This rear part of a pool robot's tower carries the roof, the charging socket and the way out for the dirt basket. 20,000 a year; sun, chlorine, slight suction inside.

Datum: floor, midway between the axles; x rearward. The shell takes four 3.5 mm screws from below at (-75, ±134) and (95, ±130); its bosses end at z 183.5. Your part's seam with the front part of the tower runs through x, z (-152, 178), (-138.5, 203), (-127, 219) and (-111, 236). The roof's edge is near z 240, falling to 220 at x 140. Roof bosses, 7.6 mm thick, come down to z 236 at x -92 and 8, y ±82. A 76 mm outlet duct passes at x -22. A panel, 30 mm long and 108 mm wide, goes into the roof from below, as do its screws, and ends at z 243 over x -82; its lead goes on down. The basket, 200 mm wide, lifts out behind x 31, its hinge included; the latch of the lid above it reaches forward to x 22 at the deck's height. The socket's axis runs across at x -34, z 228; its collar is 14 mm, its flange inside the wall 19 mm with flats 16 mm apart, its outer seat upright at y -119.1.

Four neighbours meet here, so I make one ASA moulding with a 2.5 mm deck and 3 mm flanks that lean in by 15°. The rear is open, as is the underside.

The deck has a 77 mm hole for the duct, a 32 x 112 mm opening for the panel, and a mouth about 210 mm wide for the basket, some 5 mm clear on each side. Four cups with 8.1 mm bores centre the roof's bosses, with screw holes in their floors. Tabs at the foot, 2.5 mm thick, reach under the shell's bosses.

A socket can't seal on a leaning wall, so an upright seat with an arched top grows out of the left flank. Its hole is 14.3 mm. Two ribs inside, 16.1 mm apart, hold the socket's flats while its nut is tightened from outside.

The arrow on each flank is sunk by up to 1.8 mm. Slides form the arrows and the port.

The model, in CadQuery:

```python
"""Hood."""

import math
import cadquery as cq

WALL = 2.5
DRAFT = 0.6  # least draft, on ribs, bosses and bores
SIDES = (-1, 1)  # left, right
SEAM_GAP = 0.05
TOWER_BASE, TOWER_TOP, TOWER_NOSE, TOWER_END = 181, 245, -168.5, 140
FLANK_Y, FLANK_AT, FLANK_LEAN, FLANK_TAPER, FRONT_LEAN = 118, (-30, 213), 15, 2, 34
COWL_SEAM = [(-152, 178), (-138.5, 203), (-127, 219), (-111, 236)]
CHEVRON, CHEVRON_PIT, CHEVRON_DEPTH, FLANK_WALL = [(34, 234.5), (80, 225.5), (30, 202.5)], (69, 223.8), 1.8, 3
HOOD_TABS = ((-75, 134), (95, 130))
DECK_SCREWS = ((-92, 82), (8, 82))
DECK_END = 19
ROOF_ROWS = [
    (-192, 66, 180, 194, 2),
    (-183, 79, 187.5, 201.5, 3),
    (-176, 86, 196.5, 206.5, 2.5),
    (-165, 94, 207, 215.5, 2),
    (-144, 103, 220.5, 229.5, 2),
    (-134, 107, 225.5, 237, 2.5),
    (-114, 112, 233, 248, 3),
    (-100, 114, 236.5, 254, 3),
    (-85, 114, 239.3, 256, 3),
    (-59, 112.5, 241.4, 256.5, 3),
    (-17, 111, 240.4, 255.3, 3),
    (24, 110.5, 237.4, 253, 3.5),
    (49, 110.5, 234.4, 249.2, 3.5),
    (103, 110.5, 226.4, 239.3, 3.5),
    (148, 107.5, 218, 231, 3),
    (164, 106, 215, 230, 3),
    (190, 104, 210, 222.5, 2),
]
PANEL_X = -82
PANEL_SCREW_Y = 49
PORT_X = -34
PORT_Z = 228
PORT_Y = -119.1
SOCKET_COLLAR = 14
SOCKET_FLATS = 16
PUMP_X = -22
DUCT_R = 35
CLEAR = 3.9
BOSS = 7.6


def lean(length, angle=DRAFT):
    return length * math.tan(math.radians(angle))


def both(*places):
    """Each place (x, y) on the left and on the right."""
    return [(x, side * y) for x, y in places for side in SIDES]


def block(x0, x1, y0, y1, z0, z1):
    """A drafted block, rib or pocket, that narrows from z0 toward z1."""
    t, length, width = lean(abs(z1 - z0)), x1 - x0, abs(y1 - y0)
    return (
        cq.Workplane("XY", origin=((x0 + x1) / 2, (y0 + y1) / 2, z0))
        .rect(length, width)
        .workplane(offset=z1 - z0)
        .rect(length - 2 * t, width - 2 * t)
        .loft(ruled=True)
    )


def side_view(half=200):
    """The plane of a side view that is extruded right across the robot."""
    return cq.Workplane("XZ", origin=(0, half, 0))


def lines(*points):
    return [cq.Edge.makeLine(a, b) for a, b in zip(points, points[1:])]


def smooth(rows, count):
    """Evenly spaced rows on curves that pass through the given ones and never overshoot them."""
    steps = [b[0] - a[0] for a, b in zip(rows, rows[1:])]
    rates = [[(v - u) / h for u, v in zip(a, b)] for a, b, h in zip(rows, rows[1:], steps)]
    slopes = [rates[0], *([2 * p * q / (p + q) if p * q > 0 else 0 for p, q in zip(a, b)] for a, b in zip(rates, rates[1:])), rates[-1]]
    out = []
    for i in range(count):
        s, k = i * sum(steps) / (count - 1), 0
        while k < len(steps) - 1 and s > steps[k]:
            s, k = s - steps[k], k + 1
        t, h = s / steps[k], steps[k]
        out.append([(1 + 2 * t) * (1 - t) ** 2 * a + t * (1 - t) ** 2 * h * p + t * t * (3 - 2 * t) * b + t * t * (t - 1) * h * q
                    for a, b, p, q in zip(rows[k], rows[k + 1], slopes[k], slopes[k + 1])])
    return out


def interpolate(rows, x, column=1):
    """A column of rows at x, between the two nearest."""
    a, b = next(((a, b) for a, b in zip(rows, rows[1:]) if x <= b[0]), rows[-2:])
    return a[column] + (b[column] - a[column]) * (x - a[0]) / (b[0] - a[0])


def flank(x, z):
    return FLANK_Y - lean(z - FLANK_AT[1], FLANK_LEAN) - lean(x - FLANK_AT[0], FLANK_TAPER)


def corner(start, pull, end):
    """A stretched circular arc from start to end, whose end tangents meet at pull."""
    c, s = 0.8, 0.6  # cosine and sine of half the arc
    middle = (start + end) * 0.5
    u = (end - start) * (0.5 / s)
    v = (pull - middle) * (1 / (1 / c - c))
    o = middle - v * c
    arc = cq.Edge.makeThreePointArc(cq.Vector(-s, c, 0), cq.Vector(0, 1, 0), cq.Vector(s, c, 0))
    return arc.transformGeometry(cq.Matrix([[u.x, v.x, 0, o.x], [u.y, v.y, 0, o.y], [0, 0, 1, o.z]]))


def tower_outline(z, inset=0):
    nose = TOWER_NOSE + lean(z - TOWER_BASE, FRONT_LEAN)
    bend = nose + 52 - lean(z - TOWER_BASE, 11)
    nose, end = nose + inset / math.cos(math.radians(FRONT_LEAN)), TOWER_END + (20 if inset else -lean(z - TOWER_BASE, 1))

    def at(x, side):
        return cq.Vector(x, side * (flank(x, z) - inset / math.cos(math.radians(FLANK_LEAN))), z)

    left, right = [cq.Vector(nose, side * 46, z) for side in SIDES]
    corners = [corner(tip, at(nose, side), at(bend, side)) for tip, side in zip((left, right), SIDES)]
    return cq.Wire.assembleEdges(
        [*lines(left, right), corners[1], *lines(at(bend, 1), at(end, 1), at(end, -1), at(bend, -1)), corners[0]]
    )


def tower(inset=0):
    past = 2 if inset else 0
    outlines = [tower_outline(z, inset) for z in (TOWER_BASE - past, TOWER_TOP + past)]
    return cq.Workplane(obj=cq.Solid.makeLoft(outlines, True))


ROOF = smooth(ROOF_ROWS, 56)


def edge_z(x):
    return interpolate(ROOF, x, 2)


def under_edge(lift=0):
    """All that lies under the roof's edge."""
    line = [(r[0], r[2] + lift) for r in ROOF]
    return (
        side_view()
        .spline(line)
        .lineTo(300, line[-1][1])
        .lineTo(300, 120)
        .lineTo(-300, 120)
        .lineTo(-300, line[0][1])
        .close()
        .extrude(400)
    )


def ahead_of(seam, shift=0):
    points = [(x + shift, z) for x, z in sorted(seam, key=lambda p: p[1])]
    outline = [(points[0][0], 150), *points, (points[-1][0], 280), (-300, 280), (-300, 150)]
    return side_view().polyline(outline).close().extrude(400)


def deck_seat(body, x, y):
    """A cup in the deck that centres a boss of the top cover"""
    floor = edge_z(x) - 2.5
    cup = cq.Workplane(obj=cq.Solid.makeCone(6.3, 6.5, 12, cq.Vector(x, y, floor - 3)))
    r = (BOSS + 0.5) / 2
    bore = cq.Workplane(obj=cq.Solid.makeCone(r, r + lean(8, 1), 8, cq.Vector(x, y, floor)))
    screw = cq.Workplane("XY", origin=(x, y, floor)).circle(CLEAR / 2).extrude(-4)
    return body.union(cup.intersect(under_edge(-1))).cut(bore).cut(screw)


def on_flank(side, x, z, depth=0):
    return cq.Vector(x, side * (flank(x, z) - depth), z)


def pyramid(base, tip):
    """A solid on a triangle of points, up to its tip."""
    a, b, c = base
    sides = [(a, b, c), (a, b, tip), (b, c, tip), (c, a, tip)]
    faces = [cq.Face.makeFromWires(cq.Wire.makePolygon(points, close=True)) for points in sides]
    return cq.Workplane(obj=cq.Solid.makeSolid(cq.Shell.makeShell(faces)))


def archway(r, y, top, foot):
    """A round-topped outline about the charging port, in the plane at y."""
    return (
        cq.Workplane("XZ", origin=(PORT_X, y, 0))
        .moveTo(-r, top - r)
        .threePointArc((0, top), (r, top - r))
        .lineTo(r + 0.5, foot)
        .lineTo(-r - 0.5, foot)
        .close()
    )


hood = tower().intersect(under_edge(-SEAM_GAP)).cut(ahead_of(COWL_SEAM, SEAM_GAP))

# Upright seat of the charging socket on the left flank
arches = [archway(14.5, PORT_Y, edge_z(PORT_X) - 0.9, 203), archway(19, PORT_Y + 10, edge_z(PORT_X) - 0.6, 203)]
hood = hood.union(cq.Workplane(obj=cq.Solid.makeLoft([arch.val() for arch in arches], True)))
hood = hood.cut(tower(FLANK_WALL).intersect(under_edge(-SEAM_GAP - WALL)))

# Mouth of the basket well, and ways for the outlet and the panel
mouth = [(x, flank(x, edge_z(x)) - 4.6) for x in (DECK_END, TOWER_END + 5)]
hood = hood.cut(
    cq.Workplane("XY", origin=(0, 0, 205)).polyline([*mouth, *((x, -y) for x, y in mouth[::-1])]).close().extrude(50)
)
hood = hood.cut(cq.Workplane("XY", origin=(PUMP_X, 0, 225)).circle((2 * DUCT_R + 7) / 2).extrude(25))
hood = hood.cut(
    cq.Workplane("XY", origin=(PANEL_X, 0, 225)).rect(32, 2 * (PANEL_SCREW_Y + 7)).extrude(25).edges("|Z").fillet(6)
)

# The sunken arrow on each flank
for side in SIDES:
    hood = hood.cut(
        pyramid([on_flank(side, x, z, -0.05) for x, z in CHEVRON], on_flank(side, *CHEVRON_PIT, CHEVRON_DEPTH))
    )

for x, y in both(*DECK_SCREWS):
    hood = deck_seat(hood, x, y)

# Tabs under the shell's bosses
for side in SIDES:
    for x, y in HOOD_TABS:
        hood = hood.union(
            block(x - 8, x + 8, side * (flank(x, TOWER_BASE) - 2), side * (y + 5), TOWER_BASE, TOWER_BASE + WALL)
        )
hood = hood.cut(
    cq.Workplane("XY", origin=(0, 0, TOWER_BASE)).pushPoints(both(*HOOD_TABS)).circle(CLEAR / 2).extrude(WALL)
)

# Room for the socket's flange, two ribs that hold it by its flats, and its hole
hood = hood.cut(archway(11, PORT_Y + WALL, PORT_Z + 10.4, 205).extrude(-16))
for side in SIDES:
    x0, x1 = sorted(PORT_X + side * u for u in (SOCKET_FLATS / 2 + 0.05, 12))
    hood = hood.union(block(x0, x1, PORT_Y + 1, PORT_Y + WALL + 2.6, PORT_Z + 8, PORT_Z - 6))
hood = hood.cut(
    cq.Workplane("XZ", origin=(PORT_X, PORT_Y, PORT_Z)).circle((SOCKET_COLLAR + 0.3) / 2).extrude(-4)
)

result = hood
```
